- Sixteen a year, four to a machine. They guide a sliding plate on a tray, and stop it at both ends of its travel.
- Datum: top of the tray.
- An M6 countersunk screw comes up through a 6.6 mm hole in the tray from below and stands 24 mm above it. It must not turn when the knob on its upper end is undone.
- Slide strip: 0 to 6 mm up, hole 10.4.
- Sliding plate: 6 to 12 mm up, edges broken by 0.4; slots 10.1 wide at the front pair and 10.8 at the rear, 14 mm of travel.
- A washer and the knob clamp the plate from above, and must press on the plate alone.
- Worst load: the plate driven against one sleeve with 800 N.

The sleeve has three jobs: guide, stop and lock nut. It is turned from free-cutting brass, which runs well against an aluminium slot, and tapped M6 right through. Screwed down hard on the tray, it locks the screw, so undoing the knob cannot turn it.

Its 10 mm diameter gives 0.1 mm of play in the front slots. The rear slots are wider, so only the front pair guides and stops the plate.

The length is 11.5 mm. The top stays 0.5 mm below the plate's upper face, and the washer therefore clamps the plate and never the sleeve. A 0.5 mm chamfer leads it into the slot.

At 800 N the plate bears on 4.6 mm of height: 800 / (10 × 4.6) = 17 MPa. The push acts about 8.7 mm up and tips the sleeve with 7 N m. Over its 5 mm radius, 1,400 N of screw tension only just stops it toppling, with all the load on one point of its rim. The foot is a ring, 10 mm across round the tray's 6.6 mm hole, and to keep all of it seated takes 8 × 10 × 7,000 / (10² + 6.6²) = 3,900 N, which an M6 gives easily.

The part in OpenSCAD (millimetres):

```openscad
// Guide sleeve.

$fn = 96;

CARRIER_T = 6;
STRIP_T = 6;
GUIDE_D = 10;
GUIDE_L = STRIP_T + CARRIER_T - 0.5;
GUIDE_SLEEVE = [[GUIDE_D / 2, 0], [GUIDE_D / 2, GUIDE_L - 0.5], [GUIDE_D / 2 - 0.5, GUIDE_L]];

bore = 6;
eps = 0.01;

difference() {
    rotate_extrude()
        polygon(concat([[0, 0]], GUIDE_SLEEVE, [[0, GUIDE_L]]));
    translate([0, 0, -eps])
        cylinder(d = bore, h = GUIDE_L + 2 * eps);
}
```
